Between the shoulder and elbow of an underwater arm lies a hollow link, dry inside, which also houses the arm's main circuit board. Lengths are from the shoulder-side mating face.

What it must do:
- Join a 90 mm neck at 0 and an 80 mm neck at 175 mm, coaxial.
- Fit their sockets, 79 and 69 mm in bore and 8.3 deep, and seal there.
- Take the threaded collars that pull the joints together: M85 × 1 and M75 × 1, both left-hand on this part.
- Clear four 2.5 mm pins that stand 3 mm up from each socket's floor, on 76.2 and 66.2 mm circles, at 30, 135, 225 and 330°.
- Carry a round 61 mm board, reached from the shoulder end, by four M2.5 screws on 56.5 mm at 50, 130, 215 and 325°, anticlockwise seen from the elbow. Wires pass it.
- Bear 100 N m of bending and 30 bar from outside, at the least mass.

Quantity: 120 a year.

Pressure, not bending, sets the wall: 100 N m gives only some 10 MPa. The tube is turned from 6061-T6 bar and hard anodised. Outside it is a cone from 88.6 to 79.4 mm, just under the two necks' sizes.

The bore follows in eight steps, which are simpler to bore than a taper and leave 1.8 to 2.4 mm. Hoop stress is 3 × 43.7 / 1.8 = 73 MPa. Buckling comes first: at 1.8 mm all over, 88 mm across and 158 mm between the stiff ends, the tube collapses at about 6 MPa, twice the load.

A 4 mm thick inner ring with a 49 mm hole seats the board and lets wires through. It closes the shoulder end to a boring bar, so the steps are cut through the 63.5 mm bore at the elbow end, up to 171 mm deep.

Each end has an 8 mm spigot with a groove for a 1.5 mm O-ring, and notches 3 mm deep for the pins.

The model, in CadQuery:

```python
"""Upper tube. z runs from shoulder to elbow; the shoulder-side mating face, the brief's 0, lies at z = 60, and the elbow's at z = 235."""

import math
import cadquery as cq

UPPER_ARM = 290


class Size:
    """One of the two sizes of joint. Diameters are named for the small one and grow with the radius."""

    def __init__(self, radius):
        self.radius = radius

    def d(self, small):
        return small + 2 * (self.radius - 40)

    @property
    def neck(self):  # from a bend axis to the shoulder of its neck
        return self.radius + 4


SMALL = Size(40)
LARGE = Size(45)
CHAMFER = 0.4
COATED_FIT = 0.1
COLLAR = 17
SEAM_RING = 2.5
COLLAR_THREAD = 75
SPIGOT_D, SPIGOT_BORE, SPIGOT, SPIGOT_GROOVE, NOTCH_DEPTH, NOTCH_PAST = 69, 63.5, 8, 1.5, 3, 1.7
NECK_PIN = 2.5
NECK_PIN_CIRCLE = 66.2
NECK_PIN_ANGLES = (30, 135, 225, 330)
GROOVE_W = 2
GROOVE_DEPTH = 1.15
RELIEF = 1.7
RELIEF_DEPTH = 0.8
MATE = SEAM_RING + COLLAR / 2  # from a neck's shoulder to the mating face
SHOULDER_GAP = COLLAR / 2 + 0.2  # from the mating face to a tube's shoulder
REAR_CIRCLE = 56.5
BOARD_ANGLES = (35, 145, 230, 310)
MAIN_SEAT, MAIN_BORE = (68, 72), 49


def polar(d, angles):
    return [(d / 2 * math.cos(math.radians(a)), d / 2 * math.sin(math.radians(a))) for a in angles]


def steps(z, *rows):
    """(diameter, up to z) rows from z on, as (radius, z) points. A pair of diameters makes a cone."""
    points = []
    for d, end in rows:
        first, last = d if isinstance(d, tuple) else (d, d)
        points += [p for p in ((first / 2, z), (last / 2, end)) if not points or math.dist(p, points[-1]) > 1e-6]
        z = end
    return points


def moved(points, way, z=0):
    """The same outline from z, running the other way if way is -1."""
    return [(r, z + way * h) for r, h in points][::way]


def broken(points, way):
    """An outside (way 1) or a bore (way -1) with a chamfer on each edge that leads in from either end."""
    line = [(-1000, points[0][1]), *((way * r, z) for r, z in points), (-1000, points[-1][1])]
    out = []
    for k, (s, z) in enumerate(line[1:-1], 1):
        corner = [(s, z)]
        for side, passed in ((-1, line[:k]), (1, line[k + 1:])):
            (s0, z0), (s1, z1) = line[k + side], line[k - side]
            if abs(z0 - z) < 1e-6 and s > max(p[0] for p in passed) + 0.1 and abs(z1 - z) > 0.1 + 4 * abs(s1 - s):
                c = min(CHAMFER, (s - s0) * 0.6, abs(z1 - z) / 3)
                corner = [(s - c, z), (s + (s1 - s) * c / abs(z1 - z), z - side * c)][::-side]
        out += corner
    return [(way * s, z) for s, z in out]


def section(outside, inside):
    """Half the section of a turned piece."""
    return cq.Workplane("XZ").polyline(broken(outside, 1) + broken(inside, -1)[::-1]).close()


def male_coupling(size):
    """A tube's end, from its shoulder at 0: left-hand thread, mating face, spigot with its O-ring groove."""
    thread, spigot, mate = size.d(COLLAR_THREAD), size.d(SPIGOT_D), SHOULDER_GAP
    return [(thread - 2 * RELIEF_DEPTH, RELIEF), (thread, mate), (spigot - COATED_FIT, mate + SPIGOT_GROOVE),
            (spigot - 2 * GROOVE_DEPTH, mate + SPIGOT_GROOVE + GROOVE_W), (spigot - COATED_FIT, mate + SPIGOT)]


def tube_end(size, way, shoulder):
    return moved(steps(0, *male_coupling(size)), way, shoulder)


def spigot_notches(size, mate, way):
    """Keyways in a spigot's end, for the pins of the neck."""
    notch = (
        cq.Workplane("XY", origin=(0, 0, mate + way * SPIGOT))
        .center(size.d(NECK_PIN_CIRCLE) / 2 - NOTCH_PAST + 3.5, 0)
        .slot2D(7, NECK_PIN + 0.1)
        .extrude(-way * NOTCH_DEPTH)
    )
    room = cq.Workplane("XY")
    for angle in NECK_PIN_ANGLES:
        room = room.add(notch.rotate((0, 0, 0), (0, 0, 1), angle))
    return room.combine()


UPPER_MATES = (LARGE.neck + MATE, UPPER_ARM - SMALL.neck - MATE)
UPPER_CONE = (UPPER_MATES[0] + SHOULDER_GAP, 88.6, UPPER_MATES[1] - SHOULDER_GAP, 79.4)


def cone(z0, d0, z1, d1):
    return steps(z0, ((d0, d1), z1))


def upper_tube_outline():
    z0, d0, z1, d1 = UPPER_CONE
    outside = tube_end(LARGE, -1, z0) + cone(*UPPER_CONE) + tube_end(SMALL, 1, z1)
    bays = [(round(d0 - 3.6 - k * (d0 - d1) / 8, 1), round(z0 + k * (z1 - z0) / 8 - 2.5 * (k == 8))) for k in range(1, 9)]  # walls of 1.8 to 2.4
    return outside, steps(outside[0][1], (LARGE.d(SPIGOT_BORE), MAIN_SEAT[0]), (MAIN_BORE, MAIN_SEAT[1]), *bays, (SPIGOT_BORE, outside[-1][1]))


board_holes = (
    cq.Workplane("XY", origin=(0, 0, MAIN_SEAT[0]))
    .pushPoints(polar(REAR_CIRCLE, [-a for a in BOARD_ANGLES]))
    .circle(2.5 / 2)
    .extrude(MAIN_SEAT[1] - MAIN_SEAT[0])
)

result = (
    section(*upper_tube_outline())
    .revolve(360, (0, 0, 0), (0, 1, 0))
    .cut(board_holes)
    .cut(spigot_notches(LARGE, UPPER_MATES[0], -1))
    .cut(spigot_notches(SMALL, UPPER_MATES[1], 1))
)
```
